Above a sliding door, one member sets the distance between the two posts and takes a push of 250 N at any point along it. Each post holds out a steel arm for it, 74 mm high, with its top 2,090 mm above the floor. At that height, measured from midway between the posts, their edges lie at 610 mm each side, the arms reach in to 468 mm, and M6 nuts sit under their tops at 498 and 578 mm, on the wall's middle plane. About that plane, the left arm runs from 14 mm in front to 28 mm behind and the right arm from 28 mm in front to 14 mm behind. Keep the member above 2,010 mm, where the posts' wider sheet casing ends, and within 31 mm of that plane.

Both arms must go inside, so a stock rectangular steel tube is the simplest member: sawn, milled in a jig and powder coated, with no tooling. Together the arms span 56 in depth. A tube of 80 x 60 with 2 mm walls has just that inside, and its 76 of inside height leaves 2 under the arms. With its top wall resting on them, its underside lies at 2,012.

Strength doesn't decide the size. A push of 250 N in the middle of a 1,296 span gives 81 N·m, and 81,000 / 10,900 = 7 MPa.

The length is 1,210, which leaves 5 to the post at each end, so the tube never jams between the posts before its screws line up. Four slots go through the top wall only, at 498 and 578 each side of the middle, 6.6 along the tube and 8 across it. Round 6.6 holes could miss their nuts. Stock tube may be 0.6 narrow with walls 0.2 over, which leaves 55 inside. Each arm then pushes the tube 0.5 off the nuts, and the coat adds 0.1, but in a round hole an M6 screw has only 0.3 of play. The slots give it 1 across the tube. The front and underside stay plain.

CAD program (OpenSCAD, mm):

```openscad
// Cross member. The origin is the tube's middle: midway between the posts, on the wall's middle plane, 2,052 above the floor.

$fn = 96;

CLEAR_6 = 6.6;
UPRIGHT_X = 648;
CROSS_L = 1210;
CROSS_H = 80;
CROSS_D = 60;
CROSS_WALL = 2;
CROSS_R = 4;
FORK_SCREWS_X = [70, 150];
CROSS_SLOTS_X = [for (side = [-1, 1], x = FORK_SCREWS_X) side * (UPRIGHT_X - x)];
CROSS_SLOT_L = 8;  // across the tube, as the arms can push a narrow one off the nuts
eps = 0.01;

module rounded_rect(size, r) {
    offset(r) offset(delta = -r) square(size, center = true);
}

// Slots along Y, from the XY plane upwards.
module slots(points, length, width, depth) {
    for (p = points)
        translate(p)
            linear_extrude(depth)
                hull()
                    for (side = [-1, 1])
                        translate([0, side * (length - width) / 2])
                            circle(d = width);
}

module tube() {
    rotate([90, 0, 90])
        linear_extrude(CROSS_L, center = true)
            difference() {
                rounded_rect([CROSS_D, CROSS_H], CROSS_R);
                rounded_rect([CROSS_D - 2 * CROSS_WALL, CROSS_H - 2 * CROSS_WALL], CROSS_R - CROSS_WALL);
            }
}

difference() {
    tube();
    slots([for (x = CROSS_SLOTS_X) [x, 0, 0]], CROSS_SLOT_L, CLEAR_6, CROSS_H / 2 + eps);
}
```
